A lid protects a space telescope's opening and swings aside on a motor shaft. Design the part that joins lid and shaft. Origin: the telescope's axis at its aperture; z points into the telescope.

- Shaft: 20 mm diameter along y, at x = −450, z = 0 mm, with a flat 1.5 mm deep that faces +z when the lid is shut. It stands out 24 mm from the motor's face, which lies at y = −12 mm.
- Lid: 700 mm diameter, 3.6 kg. Its outer face is flat within 120 mm of the axis and lies at z = −53 mm. Two M6 screws come through it at x = ±70 mm.
- The motor gives 20 N m rated, 25 N m peak, and must also lift the lid on the ground.
- The lid must come off the shaft for cleaning.
- For launch the lid rests on its own seat and is tied down.

One each year.

The lid's face lies 53 mm ahead of the shaft, so the arm is an L. A hub leg 49 mm wide drops from the shaft to a beam 20 × 20 mm, which runs along the lid to x = 100 mm, 30 mm past the farther screw and still on the flat.

On the ground the lid alone asks 3.6 × 9.81 × 0.45 = 16 N m. The arm adds 1.6 N m, which makes 17.5, within the rated 20, but it has to stay light: 6061-T6, about 0.8 kg. At the hub the beam sees 16,500/1,333 = 12 MPa and sags about 1 mm. In orbit it carries only the motor's torque.

It is milled from 20 mm plate, with 15 mm radii at the hub leg's corners. An M6 thread runs from the hub's edge to the shaft's flat, 16 mm away, so a 16 mm set screw ends flush. Undoing it frees the lid. Two M6 threads through the beam take the lid's screws.

The part in CadQuery (millimetres):

```python
"""Cover arm, drawn flat: x is the telescope's x and y its z; the thickness, z from 0 to 20 here, runs from y = 10 to y = -10 on the telescope."""

import cadquery as cq

EDGE_BREAK = 0.3
COVER_T = 3
COVER_Z = -50
COVER_HINGE = (-450, 0)
ARM_T = 20
ARM_H = 20
COVER_SHAFT = 20
COVER_BOLTS = (-70, 70)

ARM_TOP, FLAT = COVER_Z - COVER_T, 1.5

x, hub = COVER_HINGE[0], COVER_SHAFT / 2 - FLAT + 16

part = (
    cq.Workplane("XY")
    .polyline([
        (x - hub, hub),
        (x - hub, ARM_TOP - ARM_H),
        (100, ARM_TOP - ARM_H),
        (100, ARM_TOP),
        (x + hub, ARM_TOP),
        (x + hub, hub),
    ])
    .close()
    .extrude(ARM_T)
    .edges("|Z and (not >X)").fillet(15)
    .edges("|Z and >X and <Y").fillet(5)
    .faces("|Z").edges().chamfer(EDGE_BREAK)
)

shaft_bore = cq.Workplane("XY", origin=(x, 0, 0)).circle(COVER_SHAFT / 2).extrude(ARM_T)
hub_hole = cq.Workplane("XZ", origin=(x, hub, ARM_T / 2)).circle(6 / 2).extrude(hub)
bolt_holes = (
    cq.Workplane("XZ", origin=(0, ARM_TOP, ARM_T / 2))
    .pushPoints([(at, 0) for at in COVER_BOLTS])
    .circle(6 / 2)
    .extrude(ARM_H)
)

result = part.cut(shaft_bore).cut(hub_hole).cut(bolt_holes)
```
